- Job: closes the underside of a floor-standing cabinet and carries the lower pivots of its two front doors.
- Datum: x from the cabinet's centre line, y from its front plane.
- Above it stand four mild steel posts, 40 mm square, at x ±478, y 43.7 and 728.
- Two steel beams, 12 mm thick, lie on it and carry the machine. Feet M16 (x ±410) and castor stems M10 (x ±310) screw into them from below, at y 138 and 618.
- Door pivots: M5 screws from above at x ±489.5, y 11. Each door weighs about 3.5 kg. A lock nut can go underneath.
- Room: skins' inner faces at x ±498.5 and y 748.5, which the edges may meet; doors' front at y 2.
- Indoors, dry. 200 a year.

The beams carry the machine, so the pan only has to close the floor, tie the posts' feet together and hold the door pivots. It is a flat 2 mm sheet of S235, which welds to the posts. Laser cutting makes the outline and every hole in one operation, and no bends are needed.

The sheet is 997 mm wide and 746.5 mm deep, so it reaches the skins at the sides and rear and ends level with the doors' front.

The feet and castors have their threads in the beams. The pan therefore gets clearance holes, 17.5 mm for M16 and 11 mm for M10, and cannot fight the beam's thread.

The two pivot holes are tapped M5. Two millimetres hold only two and a half turns of thread, enough to place the pivot screw; the lock nut underneath takes the door's pull. The corners are rounded at 4 mm.

CAD program (build123d, mm):

```python
"""Floor pan."""

from build123d import *

UP = (0, 0, 1)
BOTH = (-1, 1)
HANGS = (Align.CENTER, Align.CENTER, Align.MAX)
CLEAR = {3: 3.4, 4: 4.5, 5: 5.5, 6: 6.6, 8: 9, 10: 11, 16: 17.5}
HALF, DEPTH = 500, 750
SKIN = 1.5
PAN_T = 2
TUBE_R = 4
FRAME_X = HALF - SKIN
FRAME_REAR = DEPTH - SKIN
BEAM_YS = (160, 640)
FOOT_X = 410
CASTOR_X = 310
FOOT_SHIFT = -22
DOOR_Y = 2
PIVOT_INSET = 9
PIVOT_X, PIVOT_Y = FRAME_X - PIVOT_INSET, DOOR_Y + PIVOT_INSET


def block(xs, ys, zs, mode=Mode.ADD):
    """A box between two values on each axis."""
    with Locations(tuple(sum(ends) / 2 for ends in (xs, ys, zs))):
        Box(*(abs(b - a) for a, b in (xs, ys, zs)), mode=mode)


def about(width, middle=0):
    return middle - width / 2, middle + width / 2


def mouths(points, out):
    return Locations(*[Plane(p, z_dir=out) for p in points])


def drilled(points, out, d, depth):
    """Holes from points on a face that looks toward out."""
    with mouths(points, out):
        Cylinder(d / 2, depth, align=HANGS, mode=Mode.SUBTRACT)


with BuildPart() as pan:
    block(about(2 * FRAME_X), (DOOR_Y, FRAME_REAR), (0, PAN_T))
    fillet(pan.edges().filter_by(Axis.Z), TUBE_R)
    for x, size in ((FOOT_X, 16), (CASTOR_X, 10)):
        drilled([(s * x, y + FOOT_SHIFT, PAN_T) for s in BOTH for y in BEAM_YS], UP, CLEAR[size], PAN_T)
    drilled([(s * PIVOT_X, PIVOT_Y, PAN_T) for s in BOTH], UP, 5, PAN_T)

result = pan.part
```
